Design the dark skirting that hides the running gear of a round lobby robot. Measure heights from the floor, and positions from the base's centre with the front at -y.

- It hangs under a base plate at 70 mm height, with eight M4 threads on a 232 mm radius, 20 and 52 degrees to either side of the front and of the back.
- Two driven wheels, 165 mm across and 48 mm wide, stand at x = ±184, y = -20 and move 8.5 mm up and down.
- A front wheel, 100 × 37 mm, has its axle at y = -186, 50 mm up.
- Four castors at x, y = ±135, with wheels 50 mm high, sweep out to a 240 mm radius at axle height, 25 mm up.
- Four ultrasonic sensors, 16 mm across, look out 42 mm up, at 15 and 58 degrees to either side of the front.
- Stay within a 255 mm radius and at least 15 mm above the floor.
- It is kicked by shoes and mop heads. 200 a year.

A shallow round tray, open below, suits vacuum forming: one simple tool serves 200 a year. Black ABS, coloured right through, hides scuffs that would show on paint. The wall is 3 mm.

The castors set the diameter. The lower edge has a 245 mm radius, which leaves about 2 mm inside the wall, and it ends 20 mm above the floor. The wall leans 3 degrees so that the part leaves its tool, and its upper edge is rounded.

The top is routed open to a 225 mm radius, leaving a narrow rim for the eight screws. The driven wheels reach into that rim, so it has notches 56 mm wide, 4 mm clear on each side of the tyre. A notch 43 mm wide and about 10 mm deep clears the front wheel. The sensor holes are drilled square to the wall.

The part in CadQuery (millimetres):

```python
"""Plinth."""

import math
import cadquery as cq

WALL = 3  # formed and moulded ABS shells
PLINTH_R, PLINTH_Z, PLINTH_OPEN_R = 245, 20, 225
EDGE_R = 5
CLEAR = {3: 3.4, 4: 4.5, 5: 5.5, 6: 6.6, 8: 8.2}  # clearance holes, by thread size
PLATE_Z = 70
RIM_TURNS = (38, 70, 110, 142, 218, 250, 290, 322)
WHEEL_D, WHEEL_W, WHEEL_X = 165, 48, 184  # 6.5 inch hub motor
AXLE_Y = -20
WHEEL_BAY = (146, WHEEL_D + 11)
NOSE_Y = -186
NOSE_SLOT = (43, 98)
SONAR_D = 16
SONAR_Z = 42
SONAR_TURNS = (15, -15, 58, -58)
SIDES = (1, -1)


def sin(degrees):
    return math.sin(math.radians(degrees))


def cos(degrees):
    return math.cos(math.radians(degrees))


def tan(degrees):
    return math.tan(math.radians(degrees))


def plinth_body(wall=0, past=0):
    cone = cq.Solid.makeCone(
        PLINTH_R - wall + past * tan(3),
        PLINTH_R - wall - (PLATE_Z - wall - PLINTH_Z) * tan(3),
        PLATE_Z - wall - PLINTH_Z + past,
        pnt=cq.Vector(0, 0, PLINTH_Z - past),
    )
    return cq.Workplane(obj=cone).edges(">Z").fillet(EDGE_R + 1 - wall)


def circle_of(r, turns, x=0, y=0):
    return [(x + r * cos(a), y + r * sin(a)) for a in turns]


PLINTH_SCREWS = circle_of(232, RIM_TURNS)


def sonar_spots():
    """Planes on the sloping side, with z along the outward normal there."""
    r = PLINTH_R - (SONAR_Z - PLINTH_Z) * tan(3)
    return [
        cq.Plane(
            origin=(r * sin(a), -r * cos(a), SONAR_Z),
            xDir=(cos(a), sin(a), 0),
            normal=(sin(a) * cos(3), -cos(a) * cos(3), sin(3)),
        )
        for a in SONAR_TURNS
    ]


def plinth_opening():
    top = cq.Workplane("XY", origin=(0, 0, PLATE_Z))
    wheels = (  # notches for the wheels
        top.pushPoints([(s * WHEEL_X, AXLE_Y) for s in SIDES])
        .rect(WHEEL_W + 8, WHEEL_BAY[1])
        .extrude(-2 * WALL)
        .edges("|Z")
        .fillet(14)
    )
    nose = (
        cq.Workplane("XY", origin=(0, NOSE_Y, PLATE_Z))
        .rect(*NOSE_SLOT)
        .extrude(-2 * WALL)
        .edges("|Z")
        .fillet(6)
    )
    opening = cq.Workplane("XY", origin=(0, 0, PLATE_Z)).circle(PLINTH_OPEN_R).extrude(-2 * WALL)
    return opening.union(wheels).union(nose)


screw_holes = (
    cq.Workplane("XY", origin=(0, 0, PLATE_Z))
    .pushPoints(PLINTH_SCREWS)
    .circle(CLEAR[4] / 2)
    .extrude(-2 * WALL)
)

plinth = plinth_body().cut(plinth_body(WALL, 5)).cut(plinth_opening()).cut(screw_holes)
for plane in sonar_spots():  # for the ultrasonic sensors
    plinth = plinth.cut(cq.Workplane(plane).circle(SONAR_D / 2).extrude(2 * WALL, both=True))

result = plinth
```
